When a ball-guide carriage is slid off its rail, nothing bars the open side of its raceways. This part, one for each row, keeps the balls in. On the rail it must touch neither rail nor balls.

Measured from the rail's mid-plane and the bed:

- Balls: 2 mm, centres 4.85 mm out, 4.5 mm up. The raceway's lips are 5 mm out, 1 mm above and below the centres.
- The rail has a slot beside each row, 0.7 mm wide, with its floor 3.35 mm out.
- The carriage body is 18.5 mm long, with a 3.8 mm cap at each end. Each cap offers a curved seat in its outer face: radius 3.3 mm, about an axis 6.42 mm out and 0.2 mm from the body. Nothing may stand out of the cap's face.
- It goes in by hand and must stay put while the end seals are changed.
- 200,000 a year.

Between the slot's floor and the balls there is 0.5 mm. A round wire of 0.3 mm, centred 3.6 mm out, keeps 0.1 mm to each. From there the gap to the raceway's lip is 1.57 mm, so a 2 mm ball can't pass.

The straight is 22.2 mm long and spans the body and the caps' inner ends. At each end a knee of 1 mm radius leads into a hook of 3.45 mm radius, which follows the cap's seat and lies flush with its face. The hook runs on 60 degrees past the crown, so its end sits 3.45 x (1 - cos 60°) = 1.7 mm lower than the crown. The wire has to spring over that to go on or come off.

All bends lie in one plane, which suits a wire former working from coil. Stainless 301 in spring temper flexes without setting and doesn't rust. A rail pushed in crooked can still bend so thin a wire.

CAD program (build123d, mm):

```python
"""Retaining wire. Lies about the middle of its straight, with the hooks toward +X."""

from math import asin, cos, degrees, radians
from build123d import *

ball_x = 4.85
turn_r = 1.6
turn_lead = 0.2  # straight between the body and a turn
turn_tilt = 12  # slope of the balls' turn in the cap; here it only helps to set how far out the seat's axis lies
turn_dx = turn_r * cos(radians(turn_tilt))
turn_x = ball_x + turn_dx
body_l = 18.5
cap_t = 3.8
wire_d, wire_x = 0.3, 3.6
knee_r, hook_angle = 1, 60  # each hook reaches this far past its cap's crown
hook_r = cap_t - turn_lead - wire_d / 2
knee_angle = degrees(asin((turn_x - wire_x - knee_r) / (hook_r - knee_r)))
wire_straight = body_l + 2 * turn_lead + 2 * (hook_r - knee_r) * cos(radians(knee_angle))

with BuildPart() as wire:
    with BuildLine() as path:
        straight = Line((0, 0), (0, wire_straight / 2))
        knee = JernArc(straight @ 1, straight % 1, knee_r, knee_angle - 90)
        JernArc(knee @ 1, knee % 1, hook_r, -knee_angle - hook_angle)
    with BuildSketch(Plane.XZ):
        Circle(wire_d / 2)
    sweep(path=path.line)
    mirror(about=Plane.XZ)

result = wire.part
```
